This block carries the cuvette in a water-testing photometer and lifts out for rinsing. Datum: cuvette axis at the spill tray's floor; the light runs along x.

Below, it drops over a plinth of the tray, 6 mm high: x ±21.65, y -35.65 to 9.65 at the floor, sides leaning 5 degrees, the corner at low x and low y cut by 8 mm. It must fit one way only. Magnets 6 x 3 lie in the plinth at (-13,0), (13,0) and (0,-26), 1.1 mm under its top; it needs their partners 0.3 mm above the top, for about 4 N each.

Above, a square tube, 16 mm outside and 12.8 inside, stands at z 13.5. The cuvette's base must be at z 22. A 2.2 mm tapping screw comes through the tube from -x at z 18, and holds tube and spring. Drips must run out of the tube. We need 3,000 a year.

Height matters most, since it sets where the beam meets the sample. So the cuvette stands on the block itself: a peg rises 8.5 mm into the tube, up to z 22, and the tube adds no tolerance of its own.

The block is a PC-ABS moulding, washable and cheap at this number. It is a hollow box, 48 x 50 mm, with 2.2 mm walls that clear the plinth by 0.15 mm at the floor. A thin rib across one inner corner matches the plinth's cut corner and blocks every other way round. Three bosses hold the magnets at the asked height, so three pairs give about 12 N in all.

The peg is cored from below, which avoids a solid lump, and a side pin forms the 1.7 mm pilot hole for the screw. Water in the tube leaves by a flute 4 mm wide down the peg's side, then by a shallow groove across the top. The outer walls lean 3 degrees and the top edge is rounded, for wet fingers and for the mould.

CAD program (OpenSCAD, mm):

```openscad
// Holder base. Drawn from the instrument's origin, z up: the brief's datum, the cuvette
// axis at the tray's floor, lies at [CELL_X, BEAM_Y, TRAY_Z] = [3, 73, 66.5].

$fn = 96;
eps = 0.01;

DRAFT = 1;
TRAY_Z = 66.5;
MAGNET_D = 6;
MAGNET_H = 3;
SEAT_GAP = 0.3;
CELL_X = 3;
BEAM_Y = 73;
BEAM_Z = 97;
CELL_Z = BEAM_Z - 8.5;
HOLDER = 16;
POCKET = 12.8;
BLOCK = [-21, 27, 35, 85];  // x0, x1, y0, y1
BLOCK_R = 4;
BLOCK_LEAN = 3;
BLOCK_EDGE = 1.5;
BLOCK_Z = 80;
BLOCK_GROOVE = 72;
SEAT_H = 6;
SEAT_KEY = 8;
BLOCK_WALL = 2.2;
BLOCK_MAGNETS = [[CELL_X - 13, BEAM_Y], [CELL_X + 13, BEAM_Y], [CELL_X, 47]];
LEAF_SCREW_Z = 84.5;

seat = TRAY_Z + SEAT_H + SEAT_GAP;
half = POCKET / 2 - 0.1;

// Children at the centres of a rectangle's corner arcs.
module corners(box, r) {
    for (x = [box[0] + r, box[1] - r], y = [box[2] + r, box[3] - r])
        translate([x, y, 0]) children();
}

// A prism from z0 to z1 that has this outline at the height at, and narrows upward by lean.
module drafted(box, r, at, z0, z1, lean, inset = 0) {
    hull()
        corners(box, r)
            translate([0, 0, z0])
                cylinder(h = z1 - z0,
                         r1 = r - inset - (z0 - at) * tan(lean),
                         r2 = r - inset - (z1 - at) * tan(lean));
}

// Round bosses or core pins, d across at the tip, that widen toward the root.
module boss(places, d, z_tip, z_root, lean = DRAFT) {
    length = abs(z_root - z_tip);
    for (p = places)
        translate([p[0], p[1], z_tip])
            rotate([z_root < z_tip ? 180 : 0, 0, 0])
                cylinder(h = length, r1 = d / 2, r2 = d / 2 + length * tan(lean));
}

// The drafted block with its rounded top edge.
module body() {
    zc = BLOCK_Z - BLOCK_EDGE;
    rc = BLOCK_R - (zc - TRAY_Z) * tan(BLOCK_LEAN) - BLOCK_EDGE / cos(BLOCK_LEAN);
    steps = 24;
    hull()
        corners(BLOCK, BLOCK_R)
            rotate_extrude()
                polygon(concat(
                    [[0, TRAY_Z], [BLOCK_R, TRAY_Z]],
                    [for (i = [0:steps])
                        let (a = BLOCK_LEAN + (90 - BLOCK_LEAN) * i / steps)
                        [rc + BLOCK_EDGE * cos(a), zc + BLOCK_EDGE * sin(a)]],
                    [[0, BLOCK_Z]]));
}

// A rib across the seat's cut corner.
module rib() {
    near = 2 * BLOCK_WALL + SEAT_KEY - 2.6;
    far = 2 * BLOCK_WALL + SEAT_KEY - 0.8;
    low = -1;
    high = BLOCK_Z - TRAY_Z;
    translate([BLOCK[0], BLOCK[2], TRAY_Z])
        rotate([0, 0, 45])
            rotate([90, 0, 0])
                linear_extrude(height = 2 * far, center = true)
                    polygon([
                        [near / sqrt(2) - low * tan(DRAFT), low],
                        [far / sqrt(2) + low * tan(DRAFT), low],
                        [far / sqrt(2) + high * tan(DRAFT), high],
                        [near / sqrt(2) - high * tan(DRAFT), high]
                    ]);
}

module shell() {
    difference() {
        body();
        translate([-30, BLOCK_GROOVE - 0.6, BLOCK_Z - 0.6])
            cube([60, 1.2, 1.6]);
        difference() {
            drafted(BLOCK, BLOCK_R, TRAY_Z, TRAY_Z - eps, BLOCK_Z - BLOCK_WALL, BLOCK_LEAN, BLOCK_WALL);
            rib();
        }
    }
}

// The cuvette stands on this peg.
module peg() {
    difference() {
        drafted([CELL_X - POCKET / 2, CELL_X + half - 0.1, BEAM_Y - half, BEAM_Y + half], 1,
                BLOCK_Z - 1, BLOCK_Z - 1, CELL_Z, 0.5);
        // drips leave by this flute and the groove
        drafted([CELL_X + half - 1, CELL_X + HOLDER / 2, BEAM_Y - 2, BEAM_Y + 2], 0.5,
                CELL_Z, BLOCK_Z, CELL_Z + eps, -DRAFT);
    }
}

difference() {
    union() {
        shell();
        peg();
        boss(BLOCK_MAGNETS, MAGNET_D + 3, seat, BLOCK_Z - 2);
    }
    // hollow of the peg
    drafted([CELL_X - 2, CELL_X + 4, BEAM_Y - 3.5, BEAM_Y + 3.5], 1,
            BLOCK_Z, BLOCK_Z - 3, CELL_Z - 2, DRAFT);
    // magnet pockets, and the core pins' holes above them
    boss(BLOCK_MAGNETS, MAGNET_D + 0.1, seat + MAGNET_H, seat - eps, 0);
    boss(BLOCK_MAGNETS, MAGNET_D - 2, BLOCK_Z - BLOCK_WALL, seat);
    // leaf screw
    translate([CELL_X - 8, BEAM_Y, LEAF_SCREW_Z])
        rotate([0, 90, 0])
            cylinder(h = 7, r = 0.85);
}
```
